We need a propeller that turns anticlockwise seen from above and lifts a caged indoor quadcopter, hanging below its motor. Its top face, z = 0, seats on an 8.6 mm boss; a 1.5 mm shaft reaches 3.5 mm down into it, and two M2 screws, 5 mm apart and 6 mm long, come from below and must enter the boss by about 2 mm. It has to give at least 1 N at 50,000 rpm for no more than 10 mN·m, and survive 58,000 rpm and light knocks. The cage leaves a radius of 28 mm free. Make 10,000 a year.

Clear polycarbonate takes knocks without shattering, and injection moulding forms hub and twisted blades in one shot.

Four blades reach a radius of 25.4 mm, inside the 28 mm allowed. The pitch is 28 mm, but the blade angle stops at 28° near the hub, where that pitch would stand the blade steeper. The chord is widest at mid-blade, nearly 10 mm. I estimate 1.25 N for 7.7 mN·m at 50,000 rpm, to be tested.

At 58,000 rpm the tips move at 0.0254 × 6,074 = 154 m/s, so the root matters most. There each blade thickens inward, from 1.1 mm at a radius of 7 mm to nearly 1.8 mm inside the hub; the program's 1.25 and 2 mm are measured along the axis, across a slope of 28°. Farther out it is about 1.1 mm thick, the wall our moulder needs, with an elliptic nose and a tail tapered to 0.3 mm to win back some efficiency.

The hub is 8.6 mm across, like its seat, and 4 mm high. That leaves 2 mm of each screw for the boss. The screw holes widen toward the seat for release. The hub's side widens toward its foot by 0.6° above the blades and narrows by 0.6° below them, to 8.5 mm at the foot, which frees it from both halves of the mould. If it widened all the way down, it would catch in the lower half by some 0.03 mm. The change from one to the other follows the slope of the blades; at a single height it would still catch under their leading edges, by some 0.015 mm. Between two blades it runs down at nearly 5° to the axis, so that the halves of the mould shut there without scraping.

The part in CadQuery (millimetres):

```python
"""Propeller CCW."""

import math
import cadquery as cq

PIN_DRAFT = 0.6
PROP_SCREWS = 5  # standard T-mount: a 1.5 shaft and two M2, 5 apart
SHAFT_D = 1.5
PROP_HUB_D, PROP_HUB_H, PROP_HOLE_D, BLADES = 8.6, 4, 2.1, 4
BLADE_ROOT = (3, 2.8, -2.9, 2)  # under the bell each blade flares into the hub
BLADE = (BLADE_ROOT, (7, 3.4, -2.9, 1.25), (12, 5.2, -4, 1.15), (17, 4.9, -4, 1.1), (21.5, 3.3, -3.7, 1.1), (25.2, 0.9, -3.2, 1.1))  # radius, leading edge, trailing edge, thickness along the propeller's axis
BLADE_NOSE, BLADE_TAIL, TRAILING_EDGE = 1.4, 1, 0.3  # an elliptic nose and a tapered tail; between them the blade is as thick as the least wall in PC
BLADE_PITCH, BLADE_STEEPEST, BLADE_Z, CAMBER = 28, 28, -2.1, 0.03  # 1.25 N for 7.7 mN m at 50,000 rpm, 6.9 A at 12 V


def polar(radius, angle):
    return radius * math.cos(math.radians(angle)), radius * math.sin(math.radians(angle))


def tan(angle):
    return math.tan(math.radians(angle))


def blade_point(row, along, over=0):
    """A point of a blade's section: so far along the chord from its nose (0) to its tail (1), and so high over the cambered mean line."""
    radius, lead, trail, _ = row
    chord, slope = lead - trail, min(BLADE_PITCH / (2 * math.pi * radius), tan(BLADE_STEEPEST))
    return lead - chord * along, BLADE_Z + chord * (slope * (0.5 - along) + 4 * CAMBER * along * (1 - along)) + over


def hub_cone(foot_radius, top_radius):
    """A cone as high as the hub, with its top at z = 0."""
    return cq.Workplane(obj=cq.Solid.makeCone(foot_radius, top_radius, PROP_HUB_H, cq.Vector(0, 0, -PROP_HUB_H)))


def around(body):
    """The body once for each blade, turned about the propeller's axis."""
    return [body.rotate((0, 0, 0), (0, 0, 1), 360 / BLADES * i) for i in range(BLADES)]


sections = []
for row in BLADE:
    radius, lead, trail, thick = row
    nose, tail = BLADE_NOSE / (lead - trail), 1 - BLADE_TAIL / (lead - trail)
    section = (
        cq.Workplane("YZ").workplane(offset=radius)
        .spline([blade_point(row, nose * (1 - x), thick / 2 * z) for x, z in (polar(1, a) for a in range(-90, 91, 30))])
        .threePointArc(blade_point(row, 0.5, thick / 2), blade_point(row, tail, thick / 2))
        .lineTo(*blade_point(row, 1, TRAILING_EDGE / 2))
        .lineTo(*blade_point(row, 1, -TRAILING_EDGE / 2))
        .lineTo(*blade_point(row, tail, -thick / 2))
        .threePointArc(blade_point(row, 0.5, -thick / 2), blade_point(row, nose, -thick / 2))
        .close()
    )
    sections.append(section.val())
blade = cq.Workplane(obj=cq.Solid.makeLoft(sections))

# what the mould's lower half forms at the hub: the space under a blade, and down to the next one's tail
front, back = blade_point(BLADE_ROOT, -0.02), blade_point(BLADE_ROOT, 1.02)
reach = math.sqrt((PROP_HUB_D / 2)**2 - BLADE_ROOT[2]**2)
below = (
    cq.Workplane("YZ")
    .polyline([front, back, (-reach, back[1]), (-reach, -PROP_HUB_H), (reach, -PROP_HUB_H), (reach, back[1])])
    .close()
    .extrude(PROP_HUB_D)
)

# there the hub's side narrows toward its foot
relief, *others = around(below)
for other in others:
    relief = relief.union(other)
relief = relief.cut(hub_cone(PROP_HUB_D / 2 - PROP_HUB_H * tan(PIN_DRAFT), PROP_HUB_D / 2))

propeller = hub_cone(PROP_HUB_D / 2 + PROP_HUB_H * tan(PIN_DRAFT), PROP_HUB_D / 2).cut(relief)
for turned in around(blade):
    propeller = propeller.union(turned)
propeller = propeller.cut(cq.Workplane("XY").circle(SHAFT_D / 2).extrude(-PROP_HUB_H))
screw_hole = hub_cone(PROP_HOLE_D / 2, PROP_HOLE_D / 2 + PROP_HUB_H * tan(PIN_DRAFT))
for x in (PROP_SCREWS / 2, -PROP_SCREWS / 2):
    propeller = propeller.cut(screw_hole.translate((x, 0, 0)))

result = propeller
```
